Two parallel shafts in a pool robot, 150 mm apart, must turn at the same speed through a toothed belt: HTD 5M, 405 long, 9 wide. Design one pulley that serves on both.

Measured from the pulley's driven face:

- The shaft is 7 mm across. A cross pin, 2.5 × 16, has its axis at 1.4.
- A circlip on the shaft closes the space at 12.
- The belt's middle runs at 6.

The belt is slid on sideways after both pulleys are fitted, and needs a few millimetres of slack for that. An idler takes it up later. On the second shaft the pulley is turned end for end.

Peak torque is 0.74 N m at 135 rpm, in sandy pool water. Four per robot make 120,000 a year.

The belt's length settles the teeth. Two spans of 150 leave 105 mm for the two half wraps, which together make one full turn. With 20 teeth that turn takes 100 mm and leaves 5 mm of slack. With 21 it takes all 105, and the belt wouldn't slide on.

I mould the pulley in acetal, which needs no grease in water. It has one flange, 34.3 mm across, at the driven face, and the other end is open for the belt. Since the second pulley is reversed, the two flanges together hold the belt from both sides.

The cross pin lies in a slot 2.6 mm wide in the driven face, with a flared mouth that centres it. At 0.74 N m each end of the pin presses with about 64 N on some 9 mm², or 7 MPa. The circlip keeps the hub over the pin.

A ring is cored out between hub and rim from the open end. That leaves hub and rim 2 to 3 mm thick, so the teeth don't sink.

The part in build123d (millimetres):

```python
"""Pulley."""

import math
from build123d import *

BELT_PITCH = 5
PULLEY_TEETH = 20
PULLEY_D = PULLEY_TEETH * BELT_PITCH / math.pi - 1.14
PULLEY_WIDTH = 12
PULLEY_FLANGE = 1.1
PIN_SEAT = 1.4
HUB_SHAFT_D = 7
CROSS_PIN_D = 2.5
CROSS_PIN_LENGTH = 16


def moved_in(points, by):
    """A closed polygon with every side moved inward. Corner radii follow."""
    flat = [Vector(p[0], p[1]) for p in points]
    hand = math.copysign(1, sum(a.X * b.Y - a.Y * b.X for a, b in zip(flat, flat[1:] + flat[:1])))
    out = []
    for k, p in enumerate(flat):
        a, b = (p - flat[k - 1]).normalized(), (flat[(k + 1) % len(flat)] - p).normalized()
        q = p + Vector(-a.Y - b.Y, a.X + b.X) * (hand * by / (1 + a.dot(b)))
        radius = points[k][2] if len(points[k]) > 2 else 0
        out.append((q.X, q.Y, radius and max(radius - by * hand * math.copysign(1, a.cross(b).Z), 0.4)))
    return out


def outline(points, inset=0.0, plane=Plane.XY):
    """A closed wire through (u, v) or (u, v, corner radius)."""
    points = moved_in(points, inset)
    flat, edges, ends = [Vector(p[0], p[1]) for p in points], [], []
    for k, p in enumerate(flat):
        a, b, radius = (flat[k - 1] - p).normalized(), (flat[(k + 1) % len(flat)] - p).normalized(), points[k][2]
        half = math.acos(max(-1, a.dot(b))) / 2
        ends.append((p + a * (radius / math.tan(half)), p + b * (radius / math.tan(half))))
        edges.append([Edge.make_three_point_arc(ends[k][0], p + (a + b).normalized() * (radius / math.sin(half) - radius), ends[k][1])] if radius else [])
    return plane * Wire([e for k in range(len(flat)) for e in (*edges[k], Edge.make_line(ends[k][1], ends[(k + 1) % len(flat)][0]))])


def prism(points, start, end, inset=0.0, draft=0.0, plane=Plane.XY):
    """An outline drawn out from start to end along the plane's normal, narrowing by the draft in degrees."""
    first = outline(points, inset, plane.offset(start))
    if not draft:
        return Solid.extrude(Face(first), plane.z_dir * (end - start))
    return Solid.make_loft([first, outline(points, inset + abs(end - start) * math.tan(math.radians(draft)), plane.offset(end))], ruled=True)


def oblong(u0, u1, v0, v1, radius=0):
    return [(u0, v0, radius), (u1, v0, radius), (u1, v1, radius), (u0, v1, radius)]


def turned(points, plane=Plane.XY, angle=360):
    """A profile of (radius, height) or (radius, height, corner radius), revolved about the plane's normal."""
    return plane * Solid.revolve(Face(outline(points, plane=Plane.XZ)), angle, Axis.Z)


def around(count, *shapes, start=0.0):
    return [shape.rotate(Axis.Z, start + 360 * k / count) for k in range(count) for shape in shapes]


def pin_slot():
    """The slot in a hub's face that takes the shaft's cross pin; its flared mouth centres the pin."""
    plan = oblong(-CROSS_PIN_LENGTH / 2 - 0.2, CROSS_PIN_LENGTH / 2 + 0.2, -CROSS_PIN_D / 2 - 0.05, CROSS_PIN_D / 2 + 0.05)
    return prism(plan, -1, PIN_SEAT + CROSS_PIN_D / 2).fuse(prism(plan, -0.1, 0.6, -0.5, 40))


def shaft_bore(start, end, d=HUB_SHAFT_D):
    r = d / 2 + 0.05
    return turned([(0, start), (r + 0.4, start), (r, start + 0.4), (r, end), (0, end)])


r, flange = PULLEY_D / 2, PULLEY_FLANGE
groove = prism([(r - 2.15, -1.45, 1.2), (r + 1, -1.9), (r + 1, 1.9), (r - 2.15, 1.45, 1.2)], flange, PULLEY_WIDTH + 1, draft=-0.55)
with BuildPart() as pulley:
    add(turned([(0, 0), (r + 1.8, 0), (r + 1.8, flange - 0.3), (r + 0.05, flange), (r - 0.05, PULLEY_WIDTH), (0, PULLEY_WIDTH)]))
    add([*around(PULLEY_TEETH, groove), shaft_bore(0, PULLEY_WIDTH), pin_slot(), turned([(6.3, 3.9), (10.9, 3.9), (11, PULLEY_WIDTH), (6.2, PULLEY_WIDTH)])], mode=Mode.SUBTRACT)

result = pulley.part
```
